A panel gripper holds furniture panels with two of these bars, which carry the vacuum from their ends to foam cells underneath. From the bar's middle, top face up: it hangs on M8 screws on its centre line at 262 and 338 mm either way. Each end takes an ejector head, 100 by 40 mm and 91.6 long with its gasket, with suction ports 27 mm either side of centre and M6 screws 11 and 29 mm below the top. The foam has 22 mm cells in two rows, also 27 mm off centre, every 70 mm from −455 to 455. Vacuum reaches 60%; drilled panels leave some cells open. Bar and heads must stay within a 1,250 mm panel. 800 a year.

The bar has to be beam and vacuum tank at once, which an extruded hollow profile gives without any joint. I saw it from 6063-T6, 100 by 40 mm, to 1,000 mm; with both heads that makes 1,183 mm.

Two chambers of 37 by 32 mm lie under the ports, with a 17 mm rib between them. The rib is solid so that all threads end in metal and cannot leak: M8 from above, 23 mm deep, and M6 in the ends, 15 deep. The walls over the chambers are 4 mm, and the vacuum bends them with under 3 MPa.

Each cell connects through a drilled hole of only 0.8 mm. A covered cell still reaches full vacuum, while an open one leaks about 5 litres a minute, so a few drilled holes do not drop the panel. The 28 cells hold about 640 N. The bar is anodised.

The part in build123d (millimetres):

```python
"""Suction bar."""

import math
from collections import namedtuple
from build123d import *

BackFace = namedtuple("BackFace", "name side at d floor top through")
FarChamfer = namedtuple("FarChamfer", "name side at d floor top")  # 30 degrees, at the end of a bore that faces away from the tool
EdgeBreak = namedtuple("EdgeBreak", "name side at d floor top corner", defaults=(None,))  # 45 degrees, round a face; corner: the centre of one of an oblong's four arcs
Pocket = namedtuple("Pocket", "name side at size radius floor top cored", defaults=(False,))
Holes = namedtuple("Holes", "name side points d top depth kind pitch place", defaults=("drill", 0, Location()))  # place: of a pattern that stands askew
PITCH = {3: 0.5, 4: 0.7, 5: 0.8, 6: 1, 8: 1.25, 10: 1.5, 12: 1.75, 16: 2, 20: 2.5, 24: 3, 36: 2, 110: 2}
LEAD_IN = 0.8  # chamfer at the mouth of every seat
MIDDLE = (0, 0)


def grid(us, vs, at=MIDDLE):
    return [(at[0] + u, at[1] + v) for u in us for v in vs]


BEAM_Y = 300
POST_PITCH = 76
BAR = (100, 40, 1000)
POST_ROWS = [y + way * POST_PITCH / 2 for y in (-BEAM_Y, BEAM_Y) for way in (-1, 1)]
SUCTION_HOLES, RESTRICTOR = grid([-27, 27], range(-455, 456, 70)), 0.8  # an uncovered cell leaks 5 l/min
HEAD_SCREWS = grid([0], [-11, -29])
BAR_CUTS = [
    Holes("post threads", "+Z", grid([0], POST_ROWS), 8, 0, 23, "tap"),
    Holes("suction holes", "-Z", SUCTION_HOLES, RESTRICTOR, -BAR[1], 4),
    *[Holes("head threads", side, HEAD_SCREWS, 6, way * BAR[2] / 2, 15, "tap") for side, way in (("+Y", 1), ("-Y", -1))],
]
WAYS = {sign + axis: Vector(*(way * (axis == a) for a in "XYZ")) for axis in "XYZ" for sign, way in (("+", 1), ("-", -1))}
CUT = Mode.SUBTRACT


def point(side, at, level):
    place = list(at)
    place.insert("XYZ".index(side[-1]), level)
    return Vector(*place)


def plane(side, level=0, at=MIDDLE):
    return Plane(origin=point(side, at, level), x_dir=WAYS["+Y" if side[-1] == "X" else "+X"], z_dir=WAYS[side])


def seat(side, level=0, at=MIDDLE):
    return plane(side, level, at).location


def outline(corners, place=lambda u, v: Vector(u, v)):
    """A face through corners (u, v) or (u, v, radius)."""
    spots, runs = [place(*c[:2]) for c in corners], []
    for k, (corner, here) in enumerate(zip(corners, spots)):
        if len(corner) == 2:
            runs.append([here])
            continue
        back, on = (spots[k - 1] - here).normalized(), (spots[(k + 1) % len(spots)] - here).normalized()
        half = math.radians(back.get_angle(on)) / 2
        leg, crown = corner[2] / math.tan(half), corner[2] / math.sin(half) - corner[2]
        runs.append([here + back * leg, here + (back + on).normalized() * crown, here + on * leg])
    edges = []
    for run, following in zip(runs, runs[1:] + runs[:1]):
        edges += [Edge.make_three_point_arc(*run)] if len(run) == 3 else []
        edges.append(Edge.make_line(run[-1], following[0]))
    return Face(Wire(edges))


def oblong(width, height, radius):
    with BuildSketch() as sketch:
        if 2 * radius < min(width, height):
            RectangleRounded(width, height, radius)
        else:
            SlotOverall(max(width, height), min(width, height), rotation=90 * (height > width))
    return sketch.sketch.face()


def solid(profile):
    """Closes an outer profile on the axis."""
    return [(0, profile[0][1]), *profile, (0, profile[-1][1])]


def cutters(cut):
    """What one machined feature takes away. Threads stand at their major diameter."""
    if isinstance(cut, Holes):
        steps = [(cut.d, 0.5), (cut.d, -cut.depth - (0 if cut.kind in ("tap", "spot", "blind") else 0.5))]
        if cut.kind == "blind":
            steps.append((cut.d / 2, -cut.depth - 0.15 * cut.d))  # the drill's point
        if cut.kind == "tap":
            pitch = cut.pitch or PITCH[cut.d]
            steps += [(cut.d - pitch, -cut.depth), (cut.d - pitch, -cut.depth - 2 * pitch)]
        profile, spots = solid(steps), [cut.place * seat(cut.side, cut.top, at) for at in cut.points]
    else:
        height, spots = abs(cut.top - cut.floor), [seat(cut.side, cut.floor, cut.at)]
        if isinstance(cut, Pocket):
            return [spots[0] * Solid.extrude(oblong(*cut.size, cut.radius), (0, 0, height + 1))]
        if isinstance(cut, BackFace):
            profile = solid([(cut.d, 0), (cut.d, height)])
        elif isinstance(cut, FarChamfer):
            profile = solid([(cut.d + 2 * (height - level) * math.tan(math.radians(30)), level) for level in (-0.5, height + 0.5)])
        elif isinstance(cut, EdgeBreak):
            profile = [(cut.d - 2 * level, level) for level in (height + 1, -1)] + [(cut.d + 2, height + 1)]
        else:
            wall, island = [(cut.d, 0), (cut.d, height + 1)], [(cut.island, height + 1), (cut.island, 0)]
            if cut.fit and cut.island:
                island[:1] = [(cut.island - 2 * LEAD_IN - 2, height + 1), (cut.island, height - LEAD_IN)]
            elif cut.fit:
                wall[1:] = [(cut.d, height - LEAD_IN), (cut.d + 2 * LEAD_IN + 2, height + 1)]
            profile = wall + island
    shape = Solid.revolve(outline(profile, lambda d, z: Vector(d / 2, 0, z)), 360, Axis.Z)
    return [spot * shape for spot in spots]


def machine(cuts):
    """Takes the machined features off the part in hand."""
    if cuts:
        add([shape for cut in cuts for shape in cutters(cut)], mode=CUT)


def bar_section():
    width, height, _ = BAR
    with BuildSketch() as sketch:
        with Locations((0, -height / 2)):
            RectangleRounded(width, height, 4)
            with GridLocations(54, 0, 2, 1):
                RectangleRounded(37, 32, 4, mode=CUT)  # vacuum chambers
    return sketch.sketch.face()


with BuildPart() as part:
    extrude(Plane.XZ * bar_section(), amount=BAR[2] / 2, both=True)
    machine(BAR_CUTS)

result = part.part
```
